- Covers an infrared sensor that looks down from a floor robot and warns of stairs. Four in each robot, 400,000 a year.
- Datum: middle of the sensor, at the deck's underside; depths downward, mm.
- Sensor: 26 x 6.2, at depth 3.3 to 4.2. Lamp and receiver, in ⌀5 hoods, sit 6 to each side and end at depth 8.8. Between them an opaque baffle, 1.2 x 6, reaches depth 10.3. The lamp is pulsed.
- A collar on the deck, 26.6 x 6.6 outside and 3 deep, locates the window.
- The robot's bottom cover has a notch for the window, 29.6 long and open at the robot's rim. It reaches 4.6 from the datum toward the robot's middle. The cover's inner face, at depth 6, can hold the window up.
- Nothing may hang lower than depth 12.
- Dust, wet floors, knocks from sills. Daylight must not blind the receiver.

The window must pass infrared, block visible light and survive sills. Polycarbonate with a black dye that is clear to infrared does all three, and moulds into a cup that keeps dust off the whole sensor. It can't stop the infrared in daylight. That is what the lamp's pulses are for: what the receiver sees between them is daylight, and must be subtracted.

The cup is 29 × 9 mm and 10 mm deep, with 1.2 mm walls. Its mouth fits over the deck's collar. Its floor starts at depth 8.8, right against the hoods, so little light strays between hood and window.

Some light would still run sideways inside the floor, from the lamp straight to the receiver, and look like ground. So a slot of 1.3 × 6.1 mm crosses the middle, and the opaque baffle stands through it.

Two small ears on the ends stop at depth 5.95. The bottom cover comes up under them and traps the window, which therefore needs no screws or glue. The cup draws straight from its mould.

The model, in CadQuery:

```python
"""Cliff window. A cup that passes infrared. The sensor's opaque baffle stands through a slot between its two halves.

Heights are above the floor: the deck's underside is at z = 25, so a depth is 25 - z. +y points to the robot's middle.
"""

import cadquery as cq

DEEP_DRAFT = 0.6
THIN_BLEND = 0.8
SIDES = (1, -1)  # left, right
RIM = 19
DECK = 25
CLIFF_SIZE = (29, 9)
CLIFF_BOTTOM = 15
CLIFF_BAFFLE = (1.2, 6)


def tab(width, depth, r):
    """A rectangle about its centre, its corners rounded by r."""
    return cq.Sketch().rect(width, depth).vertices().fillet(r)


length, width = CLIFF_SIZE
deck = cq.Workplane("XY", origin=(0, 0, DECK))

cup = deck.placeSketch(tab(length, width, 0.6)).extrude(CLIFF_BOTTOM - DECK, taper=DEEP_DRAFT)
pocket = (
    deck.placeSketch(tab(length - 2.4, width - 2.4, THIN_BLEND))
    .extrude(CLIFF_BOTTOM + 1.2 - DECK, taper=DEEP_DRAFT)
    .faces("<Z")
    .edges()
    .fillet(0.6)
)
# the bottom cover holds it by these ears
ears = (
    deck.pushPoints([(side * (length / 2 + 0.8), 0.6) for side in SIDES])
    .rect(2.4, 1.4)
    .extrude(RIM + 0.05 - DECK, taper=DEEP_DRAFT)
)
# the seat for the baffle, with 0.05 of play on every side
slot = (
    cq.Workplane("XY", origin=(0, 0, CLIFF_BOTTOM))
    .rect(CLIFF_BAFFLE[0] + 0.1, CLIFF_BAFFLE[1] + 0.1)
    .extrude(2)
)

result = cup.cut(pocket).union(ears).cut(slot)
```
